Between a driven shaft and a pressed-steel wheel, this part passes 140 Nm at peak, 1,000 N of wheel load and 900 N of side force at a radius of 145 mm. Taking the wheel's seating face as zero and outward as positive, the shaft has a 1:10 taper that measures 26 mm at -14 and ends at +8, then an M20 x 1.5 thread to +24; its 8 mm wide key is 20 mm long, centred at -3, with its top 15.5 mm from the axis. The wheel has a 44.2 mm bore, a 3 mm disc and four 9 mm holes on a 76 mm circle, a fixed housing 62 mm across ends at -16, and 160 hubs a year must stand wet sites.

The hub must run true and still come off for service, so it is turned from C45. The taper is bored first, and the pilot and wheel face are then turned true to it.

The key cannot be the main drive. At 140 Nm it would press about 10 kN on 37 mm² of keyway, or 270 MPa, which leaves little margin in C45. The taper, drawn up by the nut, has to carry the torque. The hub ends at +9, 1 mm beyond the shaft's taper, so the nut's washer bears on the hub and not on the shaft.

A 44 mm boss centres the wheel with 0.2 mm of play and leaves 6.2 mm of wall over the broached keyway. The flange is 94 mm across and 9 mm thick, which gives the M8 wheel screws one full diameter of thread. Its back stays 7 mm from the fixed housing. Zinc plating protects it.

CAD program (FreeCAD, mm):

```python
"""Wheel hub. z runs outward along the shaft; the wheel's seating face, the brief's zero, lies at z = 87."""

import math
import FreeCAD as App
import Part
from FreeCAD import Vector

WHEEL_PCD = 76
DISC_Z = 87
SEAT_D = 25
HUB_Z, HUB_END, HUB_BOSS, HUB_D, HUB_T = 73, 96, 44, 94, 9
TAPER_D = 26
TAPER = 1 / 10
HUB_KEY = (8, 7, 20, 4)
KEY_PLAY = 0.3


def circle(pcd, count, first=0):
    turns = [math.radians(first + 360 * k / count) for k in range(count)]
    return [(pcd / 2 * math.cos(a), pcd / 2 * math.sin(a)) for a in turns]


def drill(shape, points, z, d, depth):
    """Holes that go in along -z of each place."""
    return shape.cut([Part.makeCylinder(d / 2, depth, Vector(x, y, z - depth)) for x, y in points])


def turned(points):
    """Revolves an outline of (radius, z) about z."""
    wire = Part.makePolygon([Vector(r, 0, z) for r, z in points + points[:1]])
    return Part.Face(wire).revolve(Vector(0, 0, 0), Vector(0, 0, 1), 360)


def keyway(shape, d, key, z0, z1):
    """A keyway right through a hub."""
    top = d / 2 - key[3] + key[1] + KEY_PLAY
    return shape.cut(Part.makeBox(top, key[0], z1 - z0, Vector(0, -key[0] / 2, z0)))


def taper(z):
    return (TAPER_D - TAPER * (z - HUB_Z)) / 2


boss, back = HUB_BOSS / 2, DISC_Z - HUB_T
hub = turned([(taper(HUB_Z) + 0.5, HUB_Z), (boss, HUB_Z), (boss, back), (HUB_D / 2, back), (HUB_D / 2, DISC_Z - 0.5), (HUB_D / 2 - 0.5, DISC_Z), (boss, DISC_Z),
              (boss, HUB_END - 1), (boss - 1, HUB_END), (taper(HUB_END), HUB_END), (taper(HUB_Z + 0.5), HUB_Z + 0.5)])
hub = keyway(hub, SEAT_D, HUB_KEY, HUB_Z, HUB_END)
hub = drill(hub, circle(WHEEL_PCD, 4), DISC_Z, 8, HUB_T)

result = hub
Part.show(result)
```
